- A microscope's stage is stopped 0.1 mm above focus by a screw, to protect slide and objective. This part keeps that screw from turning.
- Datum: the flat top of the stand's column, and the screw's upright axis.
- The screw is M4 x 0.7, threaded through the column. It projects 5.6 mm above the top and has a hexagon socket in its upper end.
- The stage pushes the screw upward with up to 1000 N mm / 4.75 mm = 210 N. The column's own thread takes this.
- Set at assembly with a key in the socket, and again at service.
- Room: 12 mm round the axis, as the stage passes in front.
- Drips and 70% ethanol.
- 5,000 a year.

With a pitch of 0.7 mm, a turn of only 0.1 / 0.7 x 360 = 51° would use up the 0.1 mm between stop and focus. So the screw needs a lock, and a nut tightened down on the column gives one that holds by friction and can be undone for service.

The nut is round and knurled, 8 mm across. Fingers can tighten it while the other hand holds the screw with a key, and it stays well inside the 12 mm of room. It is 3 mm high, which gives four turns of thread and leaves 2.6 mm of the screw standing above it. That is enough, because the column carries the stage's push and the nut only clamps.

It is turned from free-cutting brass bar, where thread, knurl and chamfers are quick to cut. Nickel plating keeps it bright under ethanol and damp fingers.

CAD program (CadQuery, mm):

```python
"""Stop nut."""

from math import pi
import cadquery as cq

outside = [(7.4, 0), (8, 0.3), (8, 2.7), (7.4, 3)]
inside = [(4, 0), (4, 3)]
knurl = (8, 0.3, 2.7)

points = [(d / 2, z) for d, z in (*outside, *inside[::-1])]
part = cq.Workplane("XZ").polyline(points).close().revolve(360, (0, 0, 0), (0, 1, 0))

d, z0, z1 = knurl
grooves = (
    cq.Workplane("XY")
    .workplane(offset=z0 - 0.3)
    .polarArray(d / 2, 0, 360, min(round(pi * d), 120))
    .polygon(4, 0.6)
    .extrude(z1 - z0 + 0.6)
)

result = part.cut(grooves)
```
